A vacuum chamber hangs under a load lock by this ring. The load lock has a 340 mm opening, twelve M6 screws on a 372 mm circle, the first 15° from the dowel line, and two opposite dowel holes on that circle, 5 and 6 mm, so that the chamber fits one way only. The joint is sealed by an O-ring of 348 × 3.5 mm. From below, the chamber's wall enters: 360 mm outside, with a spigot 359.2 mm in diameter and 5 mm long, to be welded from inside. A wafer rack passes through with a swept radius of 166 mm. The loaded unit weighs 700 N when vented. The yearly need is 60, for clean indoor use.

The load lock fixes the pattern; what remains is to keep a seal face flat on a part that gets welded. The ring is cut from 304 plate and milled to 384 mm outside, 340 mm inside and 19 mm thick.

Underneath, a recess of 359.6 mm takes the wall's spigot, and a 2 mm lead-in draws a slightly oval wall round. Welding pulls the ring, so the top face is ground, the O-ring groove cut and the dowel holes reamed afterwards. The groove is 2.7 mm deep for a 3.5 mm cord, a squeeze of 23%. Between its floor and the recess 11.3 mm of metal remain.

The M6 threads go right through. Each screw carries 700/12 = 58 N of the weight, and about 370 N to squeeze the O-ring, at roughly 4 N for each of its 1100 mm: little for an M6. The threads leave 3 mm to the rim, which keeps the ring narrow.

The model, in CadQuery:

```python
"""Top flange."""

import cadquery as cq

PRESS = -0.02
FLANGE_T = 19
SHELL_D = 360
SHELL_SKIM, SHELL_SEAT, SHELL_PLAY = 0.4, 5, 0.4  # the shell's upper end is ground true, as a spigot that enters the flange
SHELL_SPIGOT_D = SHELL_D - 2 * SHELL_SKIM
SHELL_LEAD_IN = 2  # it draws an oval shell round
FLANGE_D, FLANGE_EDGE = 384, 0.8
FLANGE_BORE, FLANGE_SEAT_D = 340, SHELL_SPIGOT_D + SHELL_PLAY
FLANGE_PCD = 372
FLANGE_HOLES = 12  # M6, for the load lock
FLANGE_PINS = {5: (-FLANGE_PCD / 2, 0), 6: (FLANGE_PCD / 2, 0)}  # by diameter; unequal, so that it mounts one way only
TOP_SEAL, TOP_CORD, TOP_GROOVE_W, TOP_GROOVE_DEPTH = 348, 3.5, 4.6, 2.7


def groove_for(seal, cord, width):
    """Inner and outer diameter of an O-ring's groove."""
    return seal + cord - width, seal + cord + width


inner = cq.selectors.RadiusNthSelector(0)
outer = cq.selectors.RadiusNthSelector(-1)

flange = (
    cq.Workplane("XY")
    .circle(FLANGE_D / 2)
    .circle(FLANGE_BORE / 2)
    .extrude(FLANGE_T)
    .edges(outer)
    .chamfer(FLANGE_EDGE)
)

seat = cq.Workplane("XY").circle(FLANGE_SEAT_D / 2).extrude(SHELL_SEAT)
flange = (
    flange.cut(seat)
    .faces("<Z")
    .edges(inner)
    .chamfer(SHELL_LEAD_IN)
    .faces(">Z")
    .edges(inner)
    .chamfer(FLANGE_EDGE)
)

groove_inner, groove_outer = groove_for(TOP_SEAL, TOP_CORD, TOP_GROOVE_W)
flange = (
    flange.faces(">Z")
    .workplane(origin=(0, 0, FLANGE_T))
    .tag("top")
    .circle(groove_outer / 2)
    .circle(groove_inner / 2)
    .cutBlind(-TOP_GROOVE_DEPTH)
    .workplaneFromTagged("top")
    .polarArray(FLANGE_PCD / 2, 15, 360, FLANGE_HOLES)
    .hole(6)
)
for d, point in FLANGE_PINS.items():
    flange = flange.workplaneFromTagged("top").pushPoints([point]).hole(d + PRESS)

result = flange
```
